In a cycloidal reducer, two wobbling discs push six pins round. A free roller on each pin keeps the discs from rubbing on it.
- The hardened pin is 10 mm in diameter and stands 24.5 mm out of a flange. That flange face is the datum.
- The discs lie from 3.8 to 12.8 mm and from 15.8 to 24.8 mm.
- Each disc has an 18 mm hole round the pin. The hole's centre circles the pin's centre at a radius of 2 mm, 2,000 times a minute or more.
- A fixed wall faces the flange at 26.1 mm.
- One disc may press with 1,100 N at peak torque.
- Play here adds to the reducer's backlash.
- It runs in grease; 18,000 a year.

A hard contact that rolls at this rate calls for bearing steel. The roller is a plain sleeve of 100Cr6, turned from bar, hardened through and ground inside and out.

An 18 mm hole that circles at 2 mm leaves room for exactly 14 mm. I make the outside 13.86, so the gap is 0.07 mm on the radius: enough for errors in hole position, while adding little backlash. The bore is 10.04 mm, for a film of grease on the pin, and the wall is 1.9 mm.

Length is 24.5 mm in a space of 26.1. That leaves 0.8 mm at each end when the roller is centred, and one roller then covers both discs. Small 0.3 mm chamfers ease it over the pin and into the holes.

CAD program (build123d, mm):

```python
"""Output roller. z = 0 is the roller's own end, 0.8 mm off the flange face when it is centred."""

from build123d import *

SMALL_LEAD = 0.3
HOLE_PLAY = 0.07
ROLLER_PLAY = 0.04
OUTPUT_PIN_D = 10
OUTPUT_ROLLER_D = 14
OUTPUT_ROLLER_L = 24.5


def half_section(points):
    with BuildSketch(Plane.XZ) as section:
        Polygon(*[(p[0] / 2, p[1]) for p in points], align=None)
        for d, z, *edge in points:
            if edge:
                corner = section.vertices().sort_by_distance((d / 2, z, 0))[0]
                chamfer(corner, edge[0]) if edge[0] > 0 else fillet(corner, -edge[0])
    return section.sketch


def turned(points):
    with BuildPart() as part:
        revolve(half_section(points), Axis.Z)
    return part.part


def sleeve(bore, d, length, lead=SMALL_LEAD):
    return turned([(bore, 0, lead), (d, 0, lead), (d, length, lead), (bore, length, lead)])


OUTPUT_ROLLER = (OUTPUT_PIN_D + ROLLER_PLAY, OUTPUT_ROLLER_D - 2 * HOLE_PLAY, OUTPUT_ROLLER_L)

result = sleeve(*OUTPUT_ROLLER)
```
